- Brings the water of two DN80 hoses together at the stern of a firefighting robot: 40 L/s from each, at up to 12 bar.
- Datum: the joint face on the robot, whose axis points rearward and 17° down. There a flange 148 mm across has an 80 mm bore, a spigot of 85.9 × 2.5 mm, its own O-ring, and M8 threads at ±30 mm across and ±58 mm up.
- Each hose adapter is 124 mm across, with a spigot of 85.9 × 2.5 mm, its own O-ring and four M6 screws on a 110 mm circle.
- Behind each adapter, couplings with 140 mm collars are worked by gloved hands, which need 150 mm between them.
- Adapters start no more than 300 mm behind the datum.
- Each low end takes an automatic drain valve, M16 × 1.5.
- Hose pull: 2 kN, 300 mm behind the datum. 100 a year.

A hollow Y with three machined faces suits a sand casting round one core. A356 keeps it light and needs no welds in the waterway.

The branches spread 40° to each side and run 205 mm from the junction. This leaves almost 240 mm between the collars, and the outermost edge of the casting lies 259 mm behind the joint. The spread also keeps the space above and below the stem open, so a straight key reaches all four M8 screws in their spot faces.

Walls are 10 mm round an 80 mm bore, and a ball at the junction gives the streams room to meet. Pressure stresses the pipes to 1.2 × 40 / 10 = 5 MPa, and the hose pull bends the stem to 10 MPa; the thickness is there for casting and knocks.

A boss under each branch, 22 mm from its end, takes a drain. The branch ends are thickened to 124 mm for M6 threads 12 mm deep. A raised bead runs round each branch.

CAD program (CadQuery, mm):

```python
"""Inlet fork."""

import math
import cadquery as cq

SIDES = (-1, 1)  # left, right
BORE, BEND_D = 80, 100
INLET_D = 148
INLET_BOLT_AT = (30, 58)
FORK_HUB, FORK_ANGLE, FORK_L, END_D, END_PCD, PILOT_D, PILOT_H = 62, 40, 205, 124, 110, 86, 3
BEAD_AT = 90  # a bead runs round each branch
DRAIN_DROP, DRAIN_AT = 66, 22  # a drain under the low end of each branch
END_FLANGE_T = 18
PITCH = {3: 0.5, 4: 0.7, 5: 0.8, 6: 1, 8: 1.25, 10: 1.5, 12: 1.75, 16: 1.5, 20: 1.5, 24: 3, 32: 1.5}
CLEAR = {3: 3.4, 4: 4.5, 5: 5.5, 6: 6.6, 8: 9, 10: 11, 12: 13.5, 16: 17.5}


def polar(r, angle):
    return r * math.cos(math.radians(angle)), r * math.sin(math.radians(angle))


def circle_of(d, angles):
    return [polar(d / 2, a) for a in angles]


def make_round(*corners):
    """A plain round part, from the corners (diameter, z) of its half section."""
    points = [(d / 2, z) for d, z in corners]
    return cq.Workplane("XZ").polyline(points).close().revolve(360, (0, 0), (0, 1))


def placed(part, plane, x=0, y=0, z=0):
    """A part moved to a point of a plane."""
    return cq.Workplane(obj=part.val().moved(cq.Location(plane) * cq.Location((x, y, z))))


def tapped(size, depth):
    """A blind tapped hole that goes down from z = 0."""
    core, deep = size - PITCH[size], depth + 3 * PITCH[size]
    return make_round((0, 0), (size, 0), (size, -depth), (core, -depth), (core, -deep), (0, -deep - 0.3 * core))


def drilled(plane, d, depth):
    return cq.Workplane(plane).circle(d / 2).extrude(-depth)


def branch_end(angle):
    x, y = polar(FORK_L, angle)
    return cq.Plane(origin=(FORK_HUB + x, y, 0), xDir=(0, 0, 1), normal=(*polar(1, angle), 0))


BRANCHES = [branch_end(s * FORK_ANGLE) for s in SIDES]
INLET_SCREWS = [(a * INLET_BOLT_AT[0], b * INLET_BOLT_AT[1]) for a in SIDES for b in SIDES]
BRANCH_SCREWS = circle_of(END_PCD, range(45, 360, 90))
SPOT_D = 14


def screw_seat(t):
    """A spot-faced hole for an M8 cap screw in a cast flange, whose face lies at z = 0."""
    return make_round((0, 0), (CLEAR[8], 0), (CLEAR[8], 3 - t), (SPOT_D, 3 - t), (SPOT_D, -t - 1), (0, -t - 1))


def cast_flange(d, t):
    """A cast flange below its face z = 0; its back is drafted and blends into the pipe."""
    return make_round((0, 0), (d, 0), (d, 3 - t), (BEND_D + 8, -t), (BEND_D - 4, -t - 6), (0, -t - 6))


def cast_boss():
    """The thick end of a cast pipe, below its face z = 0."""
    return make_round((0, 0), (END_D, 0), (END_D, -20), (BEND_D - 4, -34), (0, -34))


FORK_FACE = cq.Plane(origin=(0, 0, 0), xDir=(0, 1, 0), normal=(-1, 0, 0))
DRAINS = [
    cq.Plane(origin=end.toWorldCoords((-DRAIN_DROP, 0, -DRAIN_AT)), xDir=end.zDir, normal=(0, 0, -1))
    for end in BRANCHES
]


def fork_pipes(d, past=0):
    """The Y's stem, ball and branches at a diameter d."""
    pipes = cq.Workplane("XY").sphere(d / 2 + 7).rotate((0, 0, 0), (0, 0, 1), 180).translate((FORK_HUB, 0, 0))
    for end, length in ((FORK_FACE, FORK_HUB), *((b, FORK_L) for b in BRANCHES)):
        pipe = cq.Workplane(end).workplane(offset=past).circle(d / 2).extrude(-(length + past - 8))
        pipes = pipes.union(pipe)
    return pipes


def fork_outside():
    fork = fork_pipes(BEND_D, -5).union(placed(cast_flange(INLET_D, END_FLANGE_T), FORK_FACE))
    bead = make_round((0, -12), (BEND_D - 4, -12), (BEND_D + 8, -5), (BEND_D + 8, 5), (BEND_D - 4, 12), (0, 12))
    for end in BRANCHES:
        fork = fork.union(placed(cast_boss(), end)).union(placed(bead, end, z=-BEAD_AT))
    drain_boss = make_round((0, 0), (28, 0), (36, -22), (0, -22))
    for drain in DRAINS:
        fork = fork.union(placed(drain_boss, drain))
    return fork


fork = fork_outside().cut(fork_pipes(BORE, 1))
for end in (FORK_FACE, *BRANCHES):
    fork = fork.cut(drilled(end, PILOT_D, PILOT_H))
for x, y in INLET_SCREWS:
    fork = fork.cut(placed(screw_seat(END_FLANGE_T), FORK_FACE, x, y))
for end in BRANCHES:
    for x, y in BRANCH_SCREWS:
        fork = fork.cut(placed(tapped(6, 12), end, x, y))
for drain in DRAINS:
    fork = fork.cut(drilled(drain, 16, DRAIN_DROP - BORE / 2 + 2))

result = fork
```
